Each leg of a router's gantry is a welded box. Two upright side plates, 183.6 apart, do most of the carrying; this piece closes the box at the rear.

It starts level with the underside of the leg's floor plate and ends 576.6 higher, under the cap that the beam is bolted to. The floor plate butts against its inner face. No cable or screw passes through.

When the head accelerates across the machine, the cap is pushed sideways, from one side plate toward the other. Reckon with 4.9 kN on one leg. The leg must stay stiff, as any sway shows in the cut. The welded leg is stress-relieved and painted. Quantity: 160 a year.

For a sideways push, the two side plates are the flanges of an upright beam, and this piece is one of its webs. Without it they are tied along their height at the front only, and the leg can twist open.

A flat rectangle of 183.6 x 576.6 does that. I laser-cut it from 6.35 mm S235 and weld it to both side plates. Even if it took the whole push alone, the shear would be 4,900 / (183.6 x 6.35) = 4.2 MPa.

Strength would allow thinner sheet. At 6.35 the width is only 29 times the thickness, so the panel stays flat through welding and does not drum, and it takes a sound fillet weld. It has no openings, since nothing passes through and each would soften the web.

The model, in OpenSCAD:

```openscad
// Leg back.

$fn = 96;

PLATE_6 = 6.35;
PLATE_10 = 9.53;
PLATE_16 = 15.88;
FACING = 3;
X_RAIL_TOP = 55;
BED_W = 1600;
GUIDE_SEAT = [20, 130];
SEAT_T = GUIDE_SEAT[0] + FACING;
LEG_IN = BED_W / 2 + SEAT_T + X_RAIL_TOP;
LEG_OUT = 1090;
LEG_FACE = LEG_IN + FACING + PLATE_16;  // the leg plate's outer face
LEG_CORE = LEG_OUT - LEG_FACE - PLATE_10;  // between the two plates
LEG_TOP = 643;
LEG_FLOOR = 38;
LEG_CAP_T = PLATE_16;
BEAM_PAD_T = PLATE_10;
LEG_NECK = LEG_TOP - BEAM_PAD_T - FACING - LEG_CAP_T;

module wall() {
    translate([0, -LEG_CORE / 2, 0])
        cube([PLATE_6, LEG_CORE, LEG_NECK - LEG_FLOOR]);
}

wall();
```
